The wheels of a track unit hang on a hollow beam. This is one of its two identical sides. Positions are in mm: x rearward from the drive axle, z up from the ground.

1. Wheel axles, 25 diameter: (-205, 110), (-27.5, 110), (150, 110), (430, 137).
2. Cross posts: 35 diameter at (140, 252); 25 at (118, 212) and (160, 210).
3. The pivot frame's foot, 50 long, stands on top at x -190, z 262.
4. An idler guide fills x -400 to -254, z 175 to 245. A 12 mm bulkhead follows; its M12 screw and nut at z 208 need a spanner from the side.
5. Strips closing the beam must clear the sprocket, radius 195 about (0, 435), and belt lugs, radius 132 about (307, 303).
6. Lugs below reach z 55.
7. Anode: two M6 at (-44.5, 162) and (-10.5, 162).
8. The idlers load each side with 1.1 kN at x -496. In reverse at full torque the belt's pull adds 4.1 kN rearward and 0.5 kN upward there, at z 241.
9. Sea water; 32 a year.

One flat blank serves both sides, laser cut from 4 mm S355 and welded into the beam. Holes for axles and posts are 0.4 mm larger than the bars, which leaves a gap for welding. Each axle hole sits in a rounded boss of 27 mm radius.

The top edge dips in two arcs, so that closing strips can follow it: 240 mm radius round the sprocket and 165 mm round the belt's bend. Between them a peak rises to hold the 35 mm post.

A window behind the bulkhead, 99 × 59 mm, admits the spanner. Its upper rear corner has a radius of 18 mm, which keeps 14.6 mm of steel to the sprocket arc.

At the foot's front edge the idler load bends the side with 1.1 kN × 281 mm = 309 N m. The windowed section has about 13,400 mm³, so the stress is 23 N/mm². In reverse at full torque the belt adds 0.5 kN × 281 mm + 4.1 kN × 75 mm = 448 N m, as it pulls 75 mm above the section's centroid, and 4.1 kN of thrust on 410 mm². Together that makes about 67 N/mm², against a yield of 355.

The model, in build123d:

```python
"""Beam side, drawn flat: x to the rear from the drive axle, y up from the ground, z through the sheet."""

from build123d import *

AXLE_Z = 435
WHEEL_R = 77
HUB_AT = (0, AXLE_Z)
TAIL_AT = (430, 137)
BEND_AT = (307, 303)
CARCASS = 9
TREAD_H = 24
ROAD_AT = [(-205 + 177.5 * k, WHEEL_R + CARCASS + TREAD_H) for k in range(3)]
SHEET = 4
AXLE_D = 25
WELD_GAP = 0.2
BEAM = [(-400, 160, 6), (-300, 136, 60), (-232, 96, 30), (200, 92, 200), (430, 112), (430, 163), (150, 150), (150, 262),
        (-255, 262, 20), (-290, 245, 30), (-400, 245, 6)]
BEAM_PEAK = [(84, 188), (190, 188), (166, 279, 22), (114, 279, 22)]
SADDLE_R = 240
TAIL_R = 165
WINDOW_U, WINDOW_Z = (-242, -143), (174, 233)
NOSE_HOLES, NOSE_HOLE_D = [(u, z) for u in (-291, -281) for z in (170, 231)], 4
POSTS_AT = [(140, 252), (118, 212), (160, 210)]
POST_D = 25
STOP_POST_D = 35
POD_ANODE_AT = (ROAD_AT[1][0], 162)  # on the inboard beam side, behind a road wheel; its screws make the contact
ANODE_HOLES = 17


def rounded(corners):
    """A polygon whose corners (x, y, r) are rounded."""
    with BuildSketch() as flat:
        Polygon(*[c[:2] for c in corners], align=None)
        for x, y, r in (c for c in corners if len(c) == 3):
            fillet(flat.vertices().sort_by_distance((x, y, 0))[0], r)
    return flat.sketch


def chamfered(section):
    """The (radius, z) points of a half section, with its chamfers."""
    points, out = [Vector(p[0] / 2, p[1]) for p in section], []
    for k, p in enumerate(points):
        near = (points[k - 1], points[(k + 1) % len(points)])
        out += [p + (q - p).normalized() * section[k][2] for q in near] if len(section[k]) == 3 else [p]
    return [(round(p.X, 4), round(p.Y, 4)) for p in out]


def half(section):
    with BuildSketch(Plane.XZ) as flat:
        Polygon(*chamfered(section), align=None)
    return flat.sketch


def facing(point, way):
    """A place whose z points along way, with its y upright where it can be."""
    way = Vector(way).normalized()
    return Plane(point, (1, 0, 0) if abs(way.Z) > 0.999 else Vector(0, 0, 1).cross(way), way).location


def on(points, z=0, way=1):
    """Places at height z whose own z points up (1) or down (-1)."""
    return [facing((x, y, z), (0, 0, way)) for x, y in points]


def drilled(d, depth, point=False):
    """The room of a hole that runs down from z = 0."""
    with BuildPart() as room:
        revolve(half([(0, -depth - point * 0.3 * d), (d, -depth), (d, 0), (0, 0)]), Axis.Z)
    return room.part


def sink(room, places):
    """Takes a hole's room out of the piece being built, at each place."""
    add([at * room for at in places], mode=Mode.SUBTRACT)


def post_holes():
    with BuildSketch() as flat:
        for at, d in zip(POSTS_AT, (STOP_POST_D, POST_D, POST_D)):
            with Locations(at):
                Circle(d / 2 + WELD_GAP)
    return flat.sketch


POD_ANODE_SCREWS = [(POD_ANODE_AT[0] + e * ANODE_HOLES, POD_ANODE_AT[1]) for e in (-1, 1)]

with BuildPart() as side:
    with BuildSketch() as flat:
        add(rounded(BEAM))
        with Locations(HUB_AT):
            Circle(SADDLE_R, mode=Mode.SUBTRACT)
        add(rounded([(150, 120), (430, 120), (430, 163), (330, 200), (150, 240)]))
        with Locations(BEND_AT):
            Circle(TAIL_R, mode=Mode.SUBTRACT)
        add(rounded(BEAM_PEAK))
        with Locations(*ROAD_AT, TAIL_AT):
            Circle(27)
            Circle(AXLE_D / 2 + WELD_GAP, mode=Mode.SUBTRACT)
        add(post_holes(), mode=Mode.SUBTRACT)
        with Locations(*NOSE_HOLES):
            Circle(NOSE_HOLE_D / 2, mode=Mode.SUBTRACT)
        add(rounded([(WINDOW_U[0], WINDOW_Z[0], 8), (WINDOW_U[1], WINDOW_Z[0], 8), (WINDOW_U[1], WINDOW_Z[1], 18), (WINDOW_U[0], WINDOW_Z[1], 8)]), mode=Mode.SUBTRACT)
    extrude(amount=SHEET)
    sink(drilled(6, SHEET), on(POD_ANODE_SCREWS, SHEET))  # M6

result = side.part
```
